High on a stacker's fixed mast, a cross bar joins two rails. This part lies flat under the bar, joins it to the rails and carries what hangs there.

Measured from the mast's centre and forward from the rails' front faces:
- Rails: 455 to 520 out. Side straps: 520 to 550 out.
- Knees, which double the straps between rail and bar and stand on this part: 490 to 520 out.
- Bar: 111 to 161 forward, resting on this part.
- Lift cylinders, 62 diameter, pass at 455 out, 60 forward.
- A moving post passes at the centre, up to 105 forward.
- Two chain anchors, 60 wide, are welded underneath at 320 out. Each pulls up with 8.1 kN, 80 forward.
- Two hose clamps hang below, 128 forward, at 227 left and 246 right as seen from the front, each with two 9 mm holes 40 apart.
- 60 a year.

Everything here lies in one plane, so a single flat plate does it: 20 mm S355, laser-cut as a wide U.

The cross part runs from 111 to 210 forward. Its rear edge clears the moving post by 6. The chains pull upwards, so they press the plate's rear edge against the bar above. The weld has to hold the twist, since the pull acts 31 behind that edge. In front of the bar a 49 wide ledge remains, with room for the weld.

Two arms, 490 to 550 out, run back to the rails and under the straps and knees. They pass the cylinders with 4 to spare. The inner corners have a radius of 50, which leaves from 4 at the arm to 22 at the cross part round the barrel, and avoids a sharp notch.

Four M8 threads take the hose clamps. In 20 mm of steel they need no nuts, which nobody could reach under the bar.

The model, in CadQuery:

```python
"""Tie lip. x = 0 is the mast's centre, with left, as seen from the front, toward -x. y = 0 is the rails' middle, 75 behind their front faces, and forward is -y. The underside is z = 0."""

import cadquery as cq

RAIL_W = 150
OUTER_X = 520
LIP_T = 20
LIP_X = 550
LIP_Y = -285
LIP_BACK = -186
KNEE_T = 30
CHAIN_X = 320
HOSE_PITCH = 31
HOSE_X = [CHAIN_X - k * HOSE_PITCH for k in (2, 3, 4)]
CLAMP_Y = -203
CABLE_X = 246
CLAMP_SCREWS = [(x + s * 20, CLAMP_Y) for x in (-HOSE_X[1], CABLE_X) for s in (-1, 1)]

notch = (
    cq.Workplane("XY", origin=(0, LIP_BACK, 0))
    .box(2 * (OUTER_X - KNEE_T), -RAIL_W / 2 - LIP_BACK, LIP_T, centered=(True, False, False))
    .edges("|Z and <Y")
    .fillet(50)
)

result = (
    cq.Workplane("XY", origin=(0, LIP_Y, 0))
    .box(2 * LIP_X, -RAIL_W / 2 - LIP_Y, LIP_T, centered=(True, False, False))
    .edges("|Z and <Y")
    .fillet(30)
    .cut(notch)
    .faces(">Z")
    .workplane(origin=(0, 0, LIP_T))
    .pushPoints(CLAMP_SCREWS)
    .hole(8)
)
```
